This arm reaches out over a fork full of pots and carries a retaining strip about 1,320 mm ahead of its pivot; the strip reaches up to 1,027 mm to the side. It is fixed to a 25 mm cross shaft between two bearings 93 mm apart, swings up 45 degrees, and has a fixed plate 46 mm behind the pivot; a sleeve with a 46 mm square bore, from 1,076 to 1,346 mm ahead, must slide on it and be clamped at 1,101 mm. A cylinder pushes with up to 12.9 kN on lugs under the arm, 160 mm ahead, at a lever of 167 mm about the pivot, even if the strip jams; the place is wet and 80 arms are needed a year.

The sleeve's bore points to a 45 mm square tube, which leaves 0.5 mm a side to slide. If the strip jams, the cylinder's 12.9 kN x 0.167 m becomes 1.6 kN at the strip, and about 1.85 kN m just ahead of the lugs. A 3 mm wall has some 6,100 mm³ there, so 300 MPa: below the 355 of S355, with little to spare, but only in a jam. That is for a jam in the strip's middle. At its far end, 1,027 mm to the side, the 1.6 kN also twists the tube with 1.7 kN m; this adds a shear of 160 MPa, and together they make some 410 MPa, so the tube as drawn would yield. Before it is made, its wall must go from 3 to 4 mm, which brings this down to some 330 MPa.

The tube is sawn to 1,315 mm. It ends 1,285 mm ahead of the pivot, so 209 mm lie in the sleeve. Behind the pivot 30 mm remain; the tail's corner swings at 37.5 mm and clears the plate by 8 mm.

The one cross hole, 25 mm, is drilled on the tube's middle height. The shaft is welded in, and the arm is galvanised with the shaft's ends masked, since zinc would keep them out of the bearings.

CAD program (CadQuery, mm):

```python
"""Arm. The origin is the pivot, in the middle of the tube; z points ahead and y up."""

import cadquery as cq

SHAFT_D = 25
ARM_TUBE, ARM_TAIL, ARM_LEN = (45, 45, 3), 30, 1315

w, h, wall = ARM_TUBE

bore = (
    cq.Workplane("XY", origin=(0, 0, -ARM_TAIL))
    .rect(w - 2 * wall, h - 2 * wall)
    .extrude(ARM_LEN)
    .edges("|Z")
    .fillet(wall)
)

result = (
    cq.Workplane("XY", origin=(0, 0, -ARM_TAIL))
    .rect(w, h)
    .extrude(ARM_LEN)
    .edges("|Z")
    .fillet(2 * wall)
    .cut(bore)
    .cut(cq.Workplane("YZ").circle(SHAFT_D / 2).extrude(w, both=True))
)
```
